Each jaw of a panel gripper is worked by a part that sits on a 6 m6 cross pin and runs in the jaw's 9 mm wide cam slot at about 120 mm/s, pressing on one hardened flank with about 1,870 N. From the gripper's mid plane, the slot's flanks reach from 5.35 to 12.15 mm, a crosshead ends at 4.75 mm and a guide block begins at 12.375 mm. It is fitted from outside through a 10 mm wide slot and greased for life, and 3,000 are needed a year.

Rolling keeps friction on the cam low, and that friction costs clamp force. A needle bearing has no room between a 6 mm pin and a 9 mm slot, so I use a plain hardened ring.

The outside is 8.75 mm. The 0.25 mm of play lets it touch one flank at a time and roll instead of scrubbing on both, and it passes the 10 mm slot at assembly. It is 7.2 mm long, fills the space between crosshead and guide block with 0.4 mm to spare, and, between its chamfers, bears on nearly the whole flank.

With 6.4 mm of contact, 1,870 N gives about 1.6 GPa by Hertz. That calls for 100Cr6, turned, hardened and ground inside and out. The bore is 6.04 mm and carries 1,870/(6 × 6.4) = 49 MPa, which grease can handle at this speed. Chamfers of 0.4 mm lead it onto the pin.

The model, in CadQuery:

```python
"""Roller, along z from its inner end, which lies about 5 mm from the gripper's mid plane."""

import cadquery as cq

LEAD = 0.4  # lead-in chamfers
CAM_PIN_D = 6
PIN_PLAY = 0.04  # the dowels are m6, so their holes carry the play
ROLLER_D, ROLLER_L = 8.75, 7.2  # it passes through the guide slot

result = (
    cq.Workplane("XY")
    .circle(ROLLER_D / 2)
    .circle((CAM_PIN_D + PIN_PLAY) / 2)
    .extrude(ROLLER_L)
    .edges("%CIRCLE")
    .chamfer(LEAD)
)
```
